This is the visible end of an inert display shape on a robot: a flared mouth that looks deep but must never become a passage. It continues a solid 56 mm round bar. Datum: the bar's end face, on its axis. An M12 stud stands 25 mm out of that face. A loose ring lies against the face, 30 mm long with a 36.2 mm bore; its far end is 48 mm in diameter, and this part has to clamp it. The robot's tow hitch, 223 mm beyond the datum, limits the length.

Visitors may lean on the outer end with 300 N. Sun, rain and curious fingers. 150 a year.

It must be solid at heart, so it is turned from acetal rod, which machines easily and takes up little water. Plain acetal chalks and turns brittle in the sun, so the rod must be a black, UV-stabilised grade.

A 36 mm spigot enters the ring. It stops 0.5 mm short of the bar, so tightening on the stud clamps the ring and not the spigot. The M12 thread is 26.5 mm deep. Beyond the ring the body starts at 48 mm, flush with it, and widens to 82 mm before a 118 mm rim. The whole part reaches 185 mm from the bar.

The mouth tapers from 74 to 40 mm and ends blind at 130 mm depth. Between its floor and the tip of the stud hole, 19 mm of solid plastic remain. The thinnest wall of the flare is about 4.8 mm. Leaning gives 300 N × 155 mm = 47 N m at the spigot, about 10 MPa, which acetal carries easily.

CAD program (CadQuery, mm):

```python
"""Dummy flare."""

import cadquery as cq

LEAD_IN = 1
DUMMY_X = (60, 515)
COLLAR_L = 30
SPIGOT_D = 36
FLARE_END = 700
FLARE_NECK = 48
FLARE_D = 82
FLARE_DISC = 118
FLARE_DISC_T = 8
MOUTH_D, MOUTH_FLOOR, MOUTH_DEPTH = 74, 40, 130  # blind
STUD_DEPTH = 27


def turned(*corners):
    """A round piece about z from its half section (radius, z)."""
    return cq.Workplane("XZ").polyline(corners).close().revolve(360, (0, 0), (0, 1))


FLARE_L = FLARE_END - DUMMY_X[1]


def flare_corners():
    """The outside, from the spigot to the mouth."""
    back, disc = FLARE_L - FLARE_DISC_T, FLARE_DISC / 2
    return [
        (SPIGOT_D / 2 - LEAD_IN, 0.5),
        (SPIGOT_D / 2, 0.5 + LEAD_IN),
        (SPIGOT_D / 2, COLLAR_L),
        (FLARE_NECK / 2, COLLAR_L),
        (FLARE_D / 2, back),
        (disc - 1.5, back),
        (disc, back + 1.5),
        (disc, FLARE_L - 1.5),
        (disc - 1.5, FLARE_L),
    ]


def mouth_corners():
    """The blind mouth."""
    return [
        (MOUTH_D / 2 + 2, FLARE_L),
        (MOUTH_D / 2, FLARE_L - 2),
        (MOUTH_FLOOR / 2, FLARE_L - MOUTH_DEPTH),
        (0, FLARE_L - MOUTH_DEPTH),
    ]


result = turned(
    *flare_corners(),
    *mouth_corners(),
    (0, STUD_DEPTH + 9),
    (5.1, STUD_DEPTH + 6),
    (5.1, STUD_DEPTH),
    (6, STUD_DEPTH),
    (6, 0.5),
)
```
